- Joins a robot's head frame to the left end of its nodding axis.
- Datum: middle of that axis; x to the left as seen from the front, y ahead, z up.
- Frame: its rear face is at y 79. M3 × 5 screws come through its 2 mm plate at (x, z) = (21, −6), (21, 26) and (9, 10).
- Bearing: 16 mm outside, pressed in, with an 18 mm flange whose inner side sits at x 36.
- The neck's cover reaches out to x 31.7, at z −17, and must not be touched. Above that it is cut away from y −26 to 45.
- Stop pin: 6 mm, at y 3.3, z 18.7.
- Balance spring: its 4 mm post is pressed in at y 68, z 28, on the inner side; about 30 N.
- Angle sensor: outside, on M3 posts at y ±14, reading a magnet in the pivot. The posts' nuts stand 4 mm inside the web, where the cover is cut away.
- A circuit board begins at z 56.
- A hand on the head puts 5 N m into this joint. 1,000 a year.

The bearing's flange sits at x 36 and the neck's cover ends at 31.7. A 3 mm web from 33 to 36 fits between them with 1.3 mm to spare.

The part is 3 mm aluminium 5052-H32, laser-cut with one fold: the web runs back past the axis, and a flange turns inward on to the frame. Aluminium also leaves the sensor's magnetic field alone, which steel next to the magnet would not.

The flange is 48 mm tall, with its outer screws 32 apart. The hand's 5 N m loads each with 5,000 / 32 = 156 N, 13.5 mm from the web. Over half the fold, 24 × 3 mm, that is 156 × 13.5 / 36 = 58 MPa, against about 190 for this alloy.

The screws leave 3 mm beyond the frame, so the flange itself is threaded M3 and needs no nuts. Bearing and spring post seats are reamed for their press fits. The stop pin's hole is 6.1.

The model, in build123d:

```python
"""Left cheek. The origin is the brief's, but x and y run the other way: the web lies at negative x, the head frame at negative y."""

import math
from build123d import *

TILT_DOWN, TILT_UP = 10, 30
FRAME_Y = -81
FRAME_T = 2
FRAME_BACK = FRAME_Y + FRAME_T
PLATE_T = 3
TILT_BEARING = (8, 16, 5)
CHEEK_X, CHEEK_LOW, CHEEK_HIGH, CHEEK_BACK = 33, -14, 34, 23
CHEEK_SCREWS = [(side * x, z) for side in (-1, 1) for x, z in ((21, -6), (21, 26), (9, 10))]
STOP_PIN_R = 19
STOP_PIN_D = 6
ANGLE_SENSOR_SCREWS = [(-14, 0), (14, 0)]
HEAD_POST = (-68, 28)
POST_D = 4
X = Vector(1, 0, 0)
Y = Vector(0, 1, 0)
PRESS = 0.02
CLEAR = {2: 2.4, 3: 3.4, 3.5: 3.9, 4: 4.5, 5: 5.5, 6: 6.6}  # clearance holes


def upright(y):
    """The plane of x and z at that y; it faces forward."""
    return Plane.XZ.offset(-y)


def at_y(points, y):
    return [(x, y, z) for x, z in points]


def at_x(points, x):
    return [(x, y, z) for y, z in points]


def polar(r, *angles, x=0.0, y=0.0):
    return [(x + r * math.cos(rad(a)), y + r * math.sin(rad(a))) for a in angles]


def drill(points, way, d, depth):
    """Holes from the points along the way."""
    add([Solid.make_cylinder(d / 2, depth, Plane(p, z_dir=way)) for p in points], mode=Mode.SUBTRACT)


def outline(corners, ease=fillet):
    """A face through the corners (u, v) or (u, v, radius)."""
    with BuildSketch(mode=Mode.PRIVATE) as sketch:
        with BuildLine():
            Polyline(*[c[:2] for c in corners], close=True)
        make_face()
        for u, v, size in (c for c in corners if len(c) > 2):
            ease(sketch.vertices().sort_by_distance((u, v))[0], size)
    return sketch.face()


def plate(plane, corners, thickness, mode=Mode.ADD):
    extrude(plane * outline(corners), amount=thickness, dir=plane.z_dir, mode=mode)


def bend(start, end, one, other, thickness):
    """A right-angled bend about the line from start to end, between the ways one and other."""
    start, end = Vector(start), Vector(end)
    with BuildSketch(Plane(start, one, one.cross(other)), mode=Mode.PRIVATE) as corner:
        Circle(2 * thickness)
        Circle(thickness, mode=Mode.SUBTRACT)
        Rectangle(3 * thickness, 3 * thickness, align=Align.MIN, mode=Mode.INTERSECT)
    extrude(corner.sketch, amount=(end - start).length, dir=end - start)


def rad(angle):
    return math.radians(angle)


STOP_PIN = polar(STOP_PIN_R, 90 + (TILT_UP - TILT_DOWN) / 2)[0]  # y, z


def cheek(side):
    """Screwed to the head frame; it reaches back to a tilt bearing."""
    t, root = PLATE_T, FRAME_BACK + 2 * PLATE_T
    plate(upright(FRAME_BACK + t), [(side * 2, CHEEK_LOW, 3), (side * (CHEEK_X - t), CHEEK_LOW), (side * (CHEEK_X - t), CHEEK_HIGH), (side * 2, CHEEK_HIGH, 3)], t)
    bend((side * (CHEEK_X - t), root, CHEEK_LOW), (side * (CHEEK_X - t), root, CHEEK_HIGH), -Y, X * side, t)
    plate(Plane.YZ.offset(side * (CHEEK_X + t / 2) - t / 2), [(root, CHEEK_LOW), (CHEEK_BACK, CHEEK_LOW, 6), (CHEEK_BACK, 23, 10), (-50, CHEEK_HIGH, 10), (root, CHEEK_HIGH)], t)
    drill([(0, 0, 0)], X * side, TILT_BEARING[1] - PRESS / 2, CHEEK_X + t)
    drill(at_x([STOP_PIN], 0), X * side, STOP_PIN_D + 0.1, CHEEK_X + t)
    drill(at_y(CHEEK_SCREWS, FRAME_BACK), Y, 3, t)


with BuildPart() as bracket:
    cheek(-1)
    drill(at_x([HEAD_POST], -CHEEK_X), -X, POST_D, PLATE_T)
    drill(at_x(ANGLE_SENSOR_SCREWS, -CHEEK_X), -X, CLEAR[3], PLATE_T)

result = bracket.part
```
